A magnet, 6 × 2 mm and magnetised across its diameter, has to turn with a small plastic gear in front of a sensor chip, at up to 1,600 rpm and almost without load. The part that joins them hangs from a single 3 × 7 × 3 ball bearing with an inner shoulder of Ø4.3; from the bearing's face on the chip's side, the gear lies between 0.5 and 3 mm, with a Ø9 bore and a flat in it 4 mm from the axis, and the chip's surface is at 4.1 mm. The magnet should come within 1 mm of the chip, and its field must not be disturbed. We make 4,000 a year.

Steel would draw the magnet's field aside, so the spindle is brass, which also turns cleanly at this size.

From the bearing outward it has a Ø2.975 journal, loose by 0.025 mm for retaining compound, so that no press force goes through the tiny bearing. A Ø4.2 collar, 0.5 mm long, follows. It touches only the inner ring and holds the gear off the fixed face.

The gear's seat is knurled to Ø9.08, 0.08 mm over the bore, with a flat to match. A rim of Ø10.5 × 0.5 stops the gear on the chip's side.

The magnet is bonded into a Ø6.05 pocket, 2 mm deep, open toward the chip. It ends flush with the rim, 0.6 mm from the chip. Since the pocket lies inside the gear's seat, the magnet adds no length; 1 mm of brass remains behind it, and 1 mm beside it at the flat.

CAD program (CadQuery, mm):

```python
"""Encoder spindle; its origin is on the gear's face toward the chip, and +Z runs to the bearing, whose face is at Z = 3."""

import cadquery as cq

GLUE = 0.05
RETAINING = 0.025
BREAK = 0.3
IDLER_BORE = 3
IDLER_W = 3
ENC_W = 2.5
WHEEL_BORE = 9
FLAT_DEPTH = 0.5
PLASTIC_PRESS = 0.08
SPINDLE_RIM_D, SPINDLE_RIM_T, SPINDLE_COLLAR_D, ENC_GAP = 10.5, 0.5, 4.2, 0.5
ENC_MAGNET_D = 6
ENC_MAGNET_T = 2


def flat_x(bore):
    """Distance from the axis to the flat on the seat of an encoder gear."""
    return (bore + PLASTIC_PRESS) / 2 - FLAT_DEPTH


bearing_r = (IDLER_BORE - RETAINING) / 2
seat_r = (WHEEL_BORE + PLASTIC_PRESS) / 2
bearing_z = ENC_W + ENC_GAP
top_z = bearing_z + IDLER_W

SPINDLE_SECTION = [
    (0, top_z), (bearing_r - BREAK, top_z), (bearing_r, top_z - BREAK), (bearing_r, bearing_z),
    (SPINDLE_COLLAR_D / 2, bearing_z), (SPINDLE_COLLAR_D / 2, ENC_W), (seat_r - BREAK, ENC_W), (seat_r, ENC_W - BREAK),
    (seat_r, 0), (SPINDLE_RIM_D / 2, 0), (SPINDLE_RIM_D / 2, -SPINDLE_RIM_T), (0, -SPINDLE_RIM_T)]

spindle = cq.Workplane("XZ").polyline(SPINDLE_SECTION).close().revolve(360, (0, 0), (0, 1))

magnet_pocket = (
    cq.Workplane("XY", origin=(0, 0, -SPINDLE_RIM_T))
    .circle((ENC_MAGNET_D + GLUE) / 2)
    .extrude(ENC_MAGNET_T)
)
flat = (
    cq.Workplane("XY", origin=(flat_x(WHEEL_BORE) + SPINDLE_RIM_D / 2, 0, 0))
    .box(SPINDLE_RIM_D, SPINDLE_RIM_D, 2 * ENC_W)
)

result = spindle.cut(magnet_pocket).cut(flat)
```
